The cutting head of a tracked mower swings on two forks at the front of the hull. Design the plate of which two make a fork.

- Datum: the bulkhead's front face and the ground. The bulkhead is 6 mm mild steel, free from 175 to 400 mm high.
- Pivot axis: 155 mm ahead, 272 mm high. An M12 bolt clamps a 42 mm long pin between the plates, whose inner faces stand 43 mm apart.
- A 44 mm boss turns on the pin.
- All four plates share one straight axis, though the hull distorts in welding and fits no boring machine afterwards.
- The lift rod's lower pin, 45 mm ahead and 305 mm high, goes in sideways through the plates, with a 26 mm flange nut and its socket.
- Load per plate: 1.9 kN in its plane, 100 N sideways.
- Mud and washing.
- 1,200 a year.

Because the axis must be straight after welding, the bolt hole cannot be trusted from the blank. It is drilled to 12.5 mm through all four plates in one pass on the finished hull.

The plate is laser-cut from 8 mm S235, which welds to the bulkhead. Two 30 mm tabs fit through it and set the height. The outline runs from a 198 mm high root to a 26 mm radius round the pivot, which covers the end of the 44 mm boss. A 40 mm hole lets the rod's pin, nut and socket through.

That hole makes the weakest section, 110 mm from the pivot. It sees about 7 MPa from the 1.9 kN and 8 MPa from the sideways load. The bolt draws the two plates in by the 1 mm of play and grips the pin. That bends each plate by 0.5 mm, which takes about 550 N at the pivot and adds up to 45 MPa at the same section. Together that makes 60 MPa, about a quarter of the steel's yield strength of 235 MPa.

The model, in CadQuery:

```python
"""Pivot lug."""

import math
import cadquery as cq

PLATE = 6
LUG = 8
FLOOR_Z = 170  # underside
PIVOT_Y = -155
PIVOT_Z = 272
FORK_TABS = ((200, 230), (330, 360))
ROD_BASE = (-45, 305)

PIVOT_HOLE = 12.5  # drilled through all four lugs in line, after welding
PIVOT_R = 26
BOTTOM = (0, FLOOR_Z + 10)
TOP = (0, 378)
SHOULDER = (-58, 362)


def tangent_point(corner, side):
    """Where a line from a corner touches the round end; side is 1 for above, -1 for below."""
    dy, dz = corner[0] - PIVOT_Y, corner[1] - PIVOT_Z
    turn = math.atan2(dz, dy) + side * math.acos(PIVOT_R / math.hypot(dy, dz))
    return (PIVOT_Y + PIVOT_R * math.cos(turn), PIVOT_Z + PIVOT_R * math.sin(turn))


below = tangent_point(BOTTOM, -1)
above = tangent_point(SHOULDER, 1)

lug = (
    cq.Workplane("YZ")
    .moveTo(*below)
    .lineTo(*BOTTOM)
    .lineTo(*TOP)
    .lineTo(*SHOULDER)
    .lineTo(*above)
    .threePointArc((PIVOT_Y - PIVOT_R, PIVOT_Z), below)
    .close()
    .moveTo(PIVOT_Y, PIVOT_Z)
    .circle(PIVOT_HOLE / 2)
    .moveTo(*ROD_BASE)
    .circle(40 / 2)  # the push rod's bolt goes in through here
    .extrude(LUG)
)

for z0, z1 in FORK_TABS:
    tab = cq.Workplane("XY", origin=(0, 0, z0)).box(LUG, PLATE, z1 - z0, centered=False)
    lug = lug.union(tab)

result = lug
```
